- Carry handle's frame for a 2.4 kg floodlight, 50,000 a year.
- Datum: the lamp's level pivot axis. The handle swings about it on two 8 mm bushes, against arms whose outer faces are 230 mm apart.
- Inside it, the lamp's head sweeps 108 mm from the axis.
- A grip 117 mm long clasps the middle of its top. Two 6 mm bosses of the grip, 68 mm apart, pass through it, and the grip reaches 5.5 mm below it.
- A gloved hand needs 50 mm between grip and head at any angle.
- Lifting jerks of 90 N at the grip.
- Rain and rough handling.

Steel strip, 22 x 3 mm in S355, is pierced, cropped, bent in a U-tool and powder coated.

The top lies 180 mm above the axis, measured to the middle of the strip. The grip's underside is then at 173 mm, and 173 - 108 leaves 65 mm for the hand. Corners of 25 mm inside radius keep about 180 mm of the top flat, ample for the grip.

The weakest place is at the two 6.6 mm holes for the grip's bosses. Taking the top as a beam resting on its arms, the moment there is 45 x (116.5 - 34) = 3.7 N m. On a modulus of 23.1 mm³ that is 161 MPa, less than half the yield.

Each arm ends in a round eye with an 8.4 mm hole, so it turns freely on its bush.

CAD program (FreeCAD, mm):

```python
"""Hoop."""

import FreeCAD as App
import Part
from FreeCAD import Vector

SIDES = (-1, 1)
STRIP_W, STRIP_T, STRIP_HOLE, EYE_D = 22, 3, 6.6, 8.4
YOKE_W = 227
HOOP_W = YOKE_W + 2 * STRIP_T
HOOP_H = 180
HOOP_R = 25
GRIP_SCREWS = [(s * 34, 0) for s in SIDES]


def rounded_block(width, height, radius):
    """Block standing on z = 0, its two top edges along Y rounded."""
    block = Part.makeBox(width, STRIP_W, height, Vector(-width / 2, -STRIP_W / 2, 0))
    edges = [
        e for e in block.Edges
        if e.BoundBox.ZMin > height - 0.01 and e.BoundBox.YLength > 1
    ]
    return block.makeFillet(radius, edges)


def strip(width, height, radius):
    """Bent strip with a round eye at each end."""
    inside = rounded_block(width - STRIP_T, height - STRIP_T / 2, radius)
    bent = rounded_block(width + STRIP_T, height + STRIP_T / 2, radius + STRIP_T).cut(inside)
    r = STRIP_W / 2
    for s in SIDES:
        x = s * width / 2 - STRIP_T / 2
        start, end = Vector(x, -r, 0), Vector(x, r, 0)
        arc = Part.Arc(start, Vector(x, 0, -r), end).toShape()
        chord = Part.LineSegment(end, start).toShape()
        eye = Part.Face(Part.Wire([arc, chord])).extrude(Vector(STRIP_T, 0, 0))
        bent = bent.fuse(eye)
    eye_holes = Part.makeCylinder(EYE_D / 2, 2 * width, Vector(-width, 0, 0), Vector(1, 0, 0))
    return bent.removeSplitter().cut(eye_holes)


grip_holes = [
    Part.makeCylinder(STRIP_HOLE / 2, HOOP_H + STRIP_T, Vector(x, y, 0))
    for x, y in GRIP_SCREWS
]

result = strip(HOOP_W, HOOP_H, HOOP_R).cut(grip_holes)
Part.show(result)
```
